Four plugs share this conductor in a 120 V rack power strip. The same piece serves as line and, turned half round, as neutral, so we need 30,000 a year. Datum: middle of the row on the blades' centre plane, z = 0 on the outside of the wall, inwards negative, in mm.

Blades are 6.35 wide along x and 1.4 to 1.9 thick. They arrive at x ±15.875 and ±47.625 through slots 2.2 wide, and reach z -13. The housing's floor is at z -19; its ribs leave y -1.75 to +2.7 free up to z -9. Ribs from above end at z -11.3.

An insulated terminal for a 6.3×0.8 tab with a detent hole goes on from behind, its mouth at z -21.8, through a slot of 6.7×1.2 centred on x 0, y 2.1.

The strip carries 15 A. Each blade needs at least 6.7 N of hold, year after year, at up to 40 °C.

Carrying 15 A and gripping four blades are both jobs for spring brass: C260, 0.8 mm, which is also the thickness of the tab. At 30,000 a year a progressive die pays. Tin plating follows.

Each blade meets two jaws, 11 mm wide, about 0.55 mm apart at rest. I estimate 16 N on the thinnest blade; with two faces at a friction of 0.27 that holds 2 x 0.27 x 16 = 8.6 N, to be tested. The tips flare at 35 degrees to a mouth of about 3.5 mm, wider than the slot, so a blade cannot miss.

The inner leg springs from the floor over its full height. The outer one is stiffened low down by the spine that joins all four pairs. The spine is 5.4 x 0.8 = 4.3 mm², so 3.5 A/mm². At the tab's detent hole, 3.7 mm² remain. The tab sits at mid-length, which lets the piece turn half round for the other pole.

CAD program (FreeCAD, mm):

```python
"""Gang contact strip."""

import FreeCAD as App
import Part
from FreeCAD import Vector
from math import cos, radians, sin

TAB_W, TAB_T, TAB_L, TAB_CHAMFER, TAB_HOLE, TAB_HOLE_AT = 6.3, 0.8, 8, 1, 1.65, 4
GANG = {"outlets": 4, "pitch": 31.75}
BLOCK_WALL = 1.8
FLOOR_Z = -19
BLADE_JAWS = {"t": TAB_T, "gap": 0.45, "root": (0.85, 1.7), "width": 11, "tab": 0}  # 16 N on a blade of 1.4, and still elastic on one of 1.9
GRIP_Z, LEAN_Z, SPINE_Z, SPINE_END, FLARE, FLARE_ANGLE = -3.5, -10.6, (-16.8, -11.4), 1.2, 2.5, 35
TAB_TIP = FLOOR_Z - BLOCK_WALL - 1 - TAB_L


def outlet_xs(block):
    return [(i - (block["outlets"] - 1) / 2) * block["pitch"] for i in range(block["outlets"])]


def jaw_line(jaws):
    """The middle line (y, z) of a pair of jaws, from the outer one's tip down, across and up to the inner one's."""
    inner, outer, grip, low = (v + jaws["t"] / 2 for v in (*jaws["root"], jaws["gap"] / 2, FLOOR_Z))
    tip_y, tip_z = grip + FLARE * sin(radians(FLARE_ANGLE)), GRIP_Z + FLARE * cos(radians(FLARE_ANGLE))
    return [(tip_y, tip_z), (grip, GRIP_Z), (outer, LEAN_Z), (outer, low), (-inner, low), (-grip, GRIP_Z), (-tip_y, tip_z)]


def jaw_pair(jaws):
    """A pair of jaws about x = 0, bent from one strip of sheet."""
    t = jaws["t"]
    line = [Vector(0, y, z) for y, z in jaw_line(jaws)]
    runs = [(b - a).normalize() for a, b in zip(line, line[1:])]
    normals = [Vector(0, -run.z, run.y) for run in runs]
    before, after = normals[:1] + normals, normals + normals[-1:]
    mitres = [(m + n) * (t / 2 / (1 + m.dot(n))) for m, n in zip(before, after)]
    left = [p + mitre for p, mitre in zip(line, mitres)]
    right = [p - mitre for p, mitre in zip(line, mitres)]

    profile = Part.Face(Part.makePolygon(left + right[::-1] + left[:1]))
    body = profile.translated(Vector(-jaws["width"] / 2, 0, 0)).extrude(Vector(jaws["width"], 0, 0))
    for i in range(1, len(line) - 1):
        turns_left = before[i].cross(after[i]).x > 0
        inside, outside = (left[i], right[i]) if turns_left else (right[i], left[i])
        for corner, radius in ((inside, t), (outside, 2 * t)):  # 1.5 * t on the middle line
            edge = min(body.Edges, key=lambda e: (e.CenterOfMass - corner).Length)
            body = body.makeFillet(radius, [edge])
    return body


block = GANG
jaws = BLADE_JAWS

xs, t = outlet_xs(block), jaws["t"]
flat_y = jaws["root"][1]

# spine and tab
spine_l = xs[-1] - xs[0] + jaws["width"] + 2 * SPINE_END
spine = Part.makeBox(spine_l, t, SPINE_Z[1] - SPINE_Z[0], Vector(-spine_l / 2, flat_y, SPINE_Z[0]))

x0, x1 = jaws["tab"] - TAB_W / 2, jaws["tab"] + TAB_W / 2
outline = [
    (x0 + TAB_CHAMFER, TAB_TIP),
    (x1 - TAB_CHAMFER, TAB_TIP),
    (x1, TAB_TIP + TAB_CHAMFER),
    (x1, SPINE_Z[1]),
    (x0, SPINE_Z[1]),
    (x0, TAB_TIP + TAB_CHAMFER),
]
points = [Vector(x, flat_y, z) for x, z in outline]
tab = Part.Face(Part.makePolygon(points + points[:1])).extrude(Vector(0, t, 0))
hole_at = Vector(jaws["tab"], flat_y - 1, TAB_TIP + TAB_HOLE_AT)  # for the terminal's detent
tab = tab.cut(Part.makeCylinder(TAB_HOLE / 2, t + 2, hole_at, Vector(0, 1, 0)))
strip = spine.fuse(tab)

pair = jaw_pair(jaws)
for x in xs:
    strip = strip.fuse(pair.translated(Vector(x, 0, 0)))

result = strip.removeSplitter()
Part.show(result)
```
